On a small tilting rotary table the user reads the slope from a curved scale fixed to the foot. The pointer rides on the tilting head and shows the angle, from 0 to 90 degrees. A rough reading is enough.

- Mounting: the flat left side of the head, with an M3 tapped hole 38.5 mm in front of the hinge axis and 1.5 mm below it when the head is flat. The screw has a 7 mm washer.
- Scale: outside radius 28.3 mm about the hinge. It starts 1 mm out from the head's side. Its lines stand every 5 degrees and end 5.5 mm out, or 7.5 mm at the tens.
- The reading point is level with the hinge axis when the head is flat.
- Over the scale, keep within 6.2 mm below and 3.4 mm above that level; the scale's screws sit beyond.
- It must not rub, and must stand chips, cutting oil and wiping.
- Quantity: 1,500 a year.

The reading point has to stand out over a scale beside the head, so a flat tab with one right-angle bend does the job. It is laser cut from 0.8 mm stainless 304, which needs no coating against oil and wet chips, and bent to a 0.8 mm inside radius.

The foot of the tab is 9 mm wide, rounded about a 3.4 mm hole, and carries the whole 7 mm washer. That width spans 6 mm below to 3 mm above the hinge's level, just clear of the scale's screws.

The upturned end passes 0.6 mm outside the scale's curve. It stands 4.5 mm from the head, so 1 mm of each short line and 3 mm of each long one still show past it.

It tapers to a 0.5 mm tip, about 1 degree on the scale. The tip sits 1.5 mm off the tab's middle, because the screw hole is that far below the hinge.

CAD program (build123d, mm):

```python
"""Pointer.

The origin is the middle of the screw hole on the head's side, not the hinge axis.
With the head flat, x runs to the front, y up and z out from the head.
HINGE_Y, HINGE_Z and POINTER_AT are places in the whole product, with y to the back and z up.
"""

from build123d import *

HINGE_Y = 37
HINGE_Z = 19
CHEEK_R = 27.5
SHEET_T, SMALL_HOLE = 0.8, 3.4
POINTER_AT, POINTER_W, POINTER_H, POINTER_BEND, POINTER_GAP, POINTER_LAND = (-1.5, 17.5), 9, 4.5, 0.8, 0.6, 0.5
POINTER_LEG = HINGE_Y - POINTER_AT[0] - CHEEK_R - POINTER_GAP - POINTER_BEND - 2 * SHEET_T
POINTER_TIP = [HINGE_Z - POINTER_AT[1] + side * POINTER_LAND / 2 for side in (1, -1)]
CUT = Mode.SUBTRACT

outer = POINTER_BEND + SHEET_T
with BuildPart() as pointer:
    with BuildSketch():
        Circle(POINTER_W / 2)
        Rectangle(POINTER_LEG, POINTER_W, align=(Align.MAX, Align.CENTER))
        Circle(SMALL_HOLE / 2, mode=CUT)
    extrude(amount=SHEET_T)
    revolve(pointer.faces().sort_by(Axis.X)[0], Axis((-POINTER_LEG, 0, outer), (0, 1, 0)), 90)
    with BuildSketch(Plane.YZ.offset(-POINTER_LEG - outer)):
        Polygon((-POINTER_W / 2, outer), (POINTER_W / 2, outer), *[(y, POINTER_H) for y in POINTER_TIP], align=None)
    extrude(amount=SHEET_T)

result = pointer.part
```
